Two uprights at the back of a robot's frame carry the electronics tray and the rear of the shell. Six are needed a year. Heights are from the post's foot.

- Foot: stands on a 20 mm rail, through which an M5 screw comes up on the post's axis and reaches 11.5 mm in.
- Two cross bars, 20 mm square, butt against the inner face with their middles at 245 and 505. Each has an M5 thread in its end.
- A side rail meets the front face at the top, also at 505. Its cast bracket needs an M5 fixing at 477.
- Shell panels are screwed to the outer face with M4 at 210 and 420. Nothing may stand out from that face.
- Top: level with the bars' upper faces, at 515.
- Load: below 100 N with shocks.
- The plant's own team assembles it with hex keys, and will want to add brackets later.

The load is trifling, so joints and later changes decide. Slotted 20 x 20 profile in 6063 gives a fixing at any height on all four faces, and only has to be sawn to 515 mm and drilled. A plain tube would need a thread or a rivet nut for each bracket and panel.

The foot's core is tapped M5, 15 mm deep, for the screw that reaches 11.5 mm in.

For the two cross bars I drill 5.5 mm through at 245 and 505, and sink the outer side 9.5 mm wide and 6.5 deep. An M5 head, 5 mm high, then lies below the face and leaves it clear for the shell. The screw pulls the bar's end square against the post, with no bracket inside.

The side rail's bracket and the shell panels use nuts in the slots, so they need no holes. The same drilling serves left and right: the post is simply turned round.

CAD program (build123d, mm):

```python
"""Rear post."""

from functools import cache
from build123d import *

X, Y, Z = Vector(1, 0, 0), Vector(0, 1, 0), Vector(0, 0, 1)
CLEAR = {2.5: 2.9, 3: 3.4, 4: 4.5, 5: 5.5, 6: 6.6, 8: 9}  # ISO 273 medium
BAR, HALF = 20, 10
GROOVE_OPEN, GROOVE_LIP, GROOVE_W, GROOVE_WALL_DEPTH, GROOVE_DEPTH, CORE_D = 6.2, 1.6, 11, 3.7, 6.1, 4.2
END_TAP, BOLT_SINK_D = 15, 9.5
DECK_BAR_Z = 210
TRAY_BAR_Z = 465
TOP_BAR_Z = 725
FRAME_TOP = TOP_BAR_Z + HALF


def seated(at, z=Z, x=None):
    """A place whose z axis points along z."""
    return Plane(origin=at, z_dir=z, x_dir=x).location


def rod(at, along, d, length, mode=Mode.ADD):
    with Locations(seated(at, along)):
        Cylinder(d / 2, length, align=(Align.CENTER, Align.CENTER, Align.MIN), mode=mode)


def hole(at, along, d, depth):
    rod(at, along, d, depth, Mode.SUBTRACT)


@cache
def slotted_section():
    """Profile 20 x 20 with four slots."""
    with BuildSketch() as section:
        RectangleRounded(BAR, BAR, 1.5)
        Circle(CORE_D / 2, mode=Mode.SUBTRACT)
        half = [(HALF + 1, GROOVE_OPEN / 2), (HALF - GROOVE_LIP, GROOVE_OPEN / 2), (HALF - GROOVE_LIP, GROOVE_W / 2), (HALF - GROOVE_WALL_DEPTH, GROOVE_W / 2), (HALF - GROOVE_DEPTH, GROOVE_OPEN / 2)]
        with PolarLocations(0, 4):
            Polygon(*half, *[(x, -y) for x, y in reversed(half)], align=None, mode=Mode.SUBTRACT)
    return section.sketch


def profile(length, taps=(), bolts=(), holes=(), through=()):
    """A length of profile along z. taps: its tapped ends; bolts: (z, the side with the sunk head); holes: z of M4 clearance holes along y; through: of M5 ones along x."""
    with BuildPart() as bar:
        extrude(slotted_section(), amount=length)
        for z in taps:
            hole((0, 0, z), -Z if z else Z, 5, END_TAP)
        for z, side in bolts:
            hole(side * HALF + Z * z, -side, CLEAR[5], BAR)
            hole(side * HALF + Z * z, -side, BOLT_SINK_D, GROOVE_DEPTH + 0.4)
        for z in holes:
            hole((0, -HALF, z), Y, CLEAR[4], BAR)
        for z in through:
            hole((-HALF, 0, z), X, CLEAR[5], BAR)
    return bar.part


foot = DECK_BAR_Z + HALF
bars = (TRAY_BAR_Z, TOP_BAR_Z)

result = profile(FRAME_TOP - foot, (0,), [(z - foot, X) for z in bars])
```
